We need something to hang a filter-regulator beside the top of an air cylinder.

- **Cylinder end, datum its axis and flat top face:** 112 mm square with 6 mm corner radii. A round nose of 55 mm stands 24 mm up. Four M10 holes, 18 deep, lie on an 89 mm square.
- **Regulator:** body 40 mm square with 6 mm corner radii, hanging upright with its top level with that face. Its M30 × 1.5 neck rises 12 mm and takes a 6 mm thick nut. Its sides lie parallel to the cylinder's, and the fitting nearer the cylinder reaches about 20 mm from its port, so leave at least 20 mm to the cylinder's corner.
- **Supply hose:** comes down from the crane and needs a tying point just beyond the regulator. A snag may tug it with 100 N.

Regulator and fittings weigh about 0.4 kg. Stay within 200 mm of the axis. Indoor workshop; 200 a year.

One flat strip does this: 4 mm S235, 44 mm wide, reaching 170 mm from the cylinder's axis, laser-cut and powder-coated. It needs no bend because the regulator hangs level with the cylinder's face.

The strip runs out over a corner, where an M10 hole lies 89 / √2 = 63 mm from the axis. One screw there would let it swing, so the inner end is hollowed to 55.5 mm and lies round the nose, which keeps it from turning.

The regulator's 30.5 mm hole is at 128 mm, which leaves about 25 mm between body and cylinder corner. Strip and nut take 10 of the neck's 12 mm. The 8 mm tie hole is at 158 mm. A 100 N tug there bends the strip at the screw hole: 9,500 Nmm on 89 mm³ is about 106 MPa, under half of yield. The outer corners are rounded to 12 mm.

The model, in CadQuery:

```python
"""Regulator bracket. Along x from the cylinder's axis: one screw holds it, and its hollow end, round the nose, keeps it from turning."""

import math
import cadquery as cq

TIE_SQUARE = 89
TIE_M = 10
PILOT_D = 55
REGULATOR_NECK = 30
REGULATOR_R = 128
HANGER_W, HANGER_L, HANGER_T, HANGER_TIE_R, HANGER_TIE_D = 44, 170, 4, 158, 8  # the strip, with a hole to tie the supply hose to

bracket = (
    cq.Workplane("XY")
    .box(HANGER_L, HANGER_W, HANGER_T, centered=(False, True, False))
    .edges("|Z and >X")
    .fillet(12)
)
for x, d in ((0, PILOT_D + 0.5), (TIE_SQUARE / math.sqrt(2), TIE_M + 0.5), (REGULATOR_R, REGULATOR_NECK + 0.5), (HANGER_TIE_R, HANGER_TIE_D)):
    bracket = bracket.cut(cq.Workplane("XY").moveTo(x, 0).circle(d / 2).extrude(HANGER_T))

result = bracket
```
